A router's lifting slide is driven through a nut, which is the part wanted here. A steel Tr8 x 2 screw stands upright, its axis 8 mm from the flat rear face of an 8 mm aluminium plate that the nut must move. Around the screw there is room 44 mm wide, 100 mm high and 16 mm deep from that face; a fixed guide passes behind. The slide weighs 21 N and the cutter adds 30 N up or down. The drive works at up to 300 N, and 600 N is possible against an end stop. The slide moves at 20 mm/s in wood dust. Play from wear must be removable without taking the nut off. Twelve are needed a year.

Acetal slides on steel with little lubrication, so I tap the thread straight into a block of it, sawn from bar and finished on the mill. The block is 40 x 40 x 15 mm, which leaves 1 mm to the guide behind. The two M5 heads are sunk for the same reason.

A 4 mm slit near the bottom leaves a tongue 8 mm thick, joined by 6 mm of material at one side. An M4 set screw from below spreads the slit, so the two lengths of thread press on opposite flanks and the play goes. The tongue then carries the slide's weight and a downward pull: 51 N on four turns of 22 mm² is 0.6 MPa. Against the upper end stop the screw lifts the slide by the same four turns, and 600 N is 6.8 MPa. It also bends the tongue between its root and the set screw, 28 mm apart: 600 x 28/4 = 4200 N mm on 6.5 x 8 mm of material beside the thread is 61 MPa, only just under acetal's yield of some 65 MPa. I accept that for a brief stall, as the upper turns share the load once the tongue has given by the play taken up. At 300 N both stresses are half as high.

Acetal creeps under screw heads, so friction is not trusted with the thrust. Two 5 mm dowels take it, 8 mm deep in the block. At 600 N they press with 600/(2 x 5 x 8) = 7.5 MPa.

The part in build123d (millimetres):

```python
"""Nut block. A set screw spreads the slit and takes up the thread's wear.

It is drawn lying down: the face that meets the plate is on z = 0, and the upright screw runs along y, with +y up.
"""

from collections import namedtuple
from build123d import *

UP = (0, 0, 1)
DOWN = (0, 0, -1)
RIGHT = (1, 0, 0)
BACK = (0, 1, 0)
FRONT = (0, -1, 0)
SIDES = (1, -1)
STANDING = (Align.CENTER, Align.CENTER, Align.MIN)
PITCH = {2: 0.4, 3: 0.5, 4: 0.7, 5: 0.8, 6: 1, 8: 1.25, 12: 1.75}
Bore = namedtuple("Bore", "at d depth kind way blind sink counter pitch", defaults=("drill", DOWN, False, 0, None, 0))
Series = namedtuple("Series", "cell rows cells mouth vee lip cavity shoulder floor core web")
BEAM = Series(cell=25, rows=2, cells=2, mouth=6.2, vee=10, lip=2.4, cavity=12.5, shoulder=4.6, floor=7.5, core=5, web=2.2)
GUIDE = Series(cell=20, rows=1, cells=3, mouth=6.2, vee=9, lip=1.8, cavity=11, shoulder=3.5, floor=6.1, core=4.2, web=1.7)
BEAM_W = BEAM.cell * BEAM.cells
PLATE = 8
PLATE_GAP = BEAM_W / 2 + 2
GUIDE_Y = -PLATE_GAP - PLATE - GUIDE.cell / 2
SCREW_OFF = 18
SCREW_D = 8
SCREW_LEAD = 2
SCREW_Y = GUIDE_Y - SCREW_OFF
Z_PLATE_Y = SCREW_Y - 8
NUT_W, NUT_H, NUT_T, NUT_SCREW, HEAD_POCKET = 40, 40, 15, 12, (12, 3.2)
NUT_SLIT, NUT_SLIT_Y, NUT_SLIT_ROOT, TAKE_UP_X = 4, -10, -12, 14
PIN_D = 5
PIN_AT = 12


def frame(origin, z=UP, x=None):
    """A place with its z and x directions."""
    return Plane(origin=origin, z_dir=z, x_dir=x or (BACK if z[0] else RIGHT)).location


def core_depth(hole):
    """A blind thread's core is drilled three pitches deeper than it is tapped."""
    return hole.depth + (3 * PITCH[hole.d] if hole.kind == "tap" else 0)


def drill(holes):
    """Cuts a list of holes into the part being built."""
    for hole in holes:
        with Locations(frame(hole.at, hole.way)):
            Cylinder(hole.d / 2, hole.depth, align=STANDING, mode=Mode.SUBTRACT)
            if hole.blind:
                core = (hole.d - (PITCH[hole.d] if hole.kind == "tap" else 0)) / 2
                Cylinder(core, core_depth(hole), align=STANDING, mode=Mode.SUBTRACT)
                with Locations((0, 0, core_depth(hole))):
                    Cone(core, 0, 0.6 * core, align=STANDING, mode=Mode.SUBTRACT)
            if hole.sink:
                Cone(hole.sink / 2, hole.d / 2, (hole.sink - hole.d) / 2, align=STANDING, mode=Mode.SUBTRACT)
            if hole.counter:
                Cylinder(hole.counter[0] / 2, hole.counter[1], align=STANDING, mode=Mode.SUBTRACT)


NUT_HOLES = [*[Bore((s * NUT_SCREW, 0, NUT_T), 5.5, NUT_T, counter=HEAD_POCKET) for s in SIDES],
             *[Bore((s * NUT_SCREW, PIN_AT, NUT_T), PIN_D - 0.03, NUT_T, "ream") for s in SIDES]]
NUT_THREADS = [Bore((0, NUT_H / 2, SCREW_Y - Z_PLATE_Y), SCREW_D, NUT_H, "tap", FRONT, pitch=SCREW_LEAD),
               Bore((TAKE_UP_X, -NUT_H / 2, NUT_T / 2), 4, (NUT_H - NUT_SLIT) / 2 + NUT_SLIT_Y, "tap", BACK)]

with BuildPart() as part:
    with BuildSketch():
        Rectangle(NUT_W, NUT_H)
        SlotCenterPoint((NUT_W / 2, NUT_SLIT_Y), (NUT_SLIT_ROOT, NUT_SLIT_Y), NUT_SLIT, mode=Mode.SUBTRACT)
    extrude(amount=NUT_T)
    drill(NUT_HOLES + NUT_THREADS)

result = part.part
```
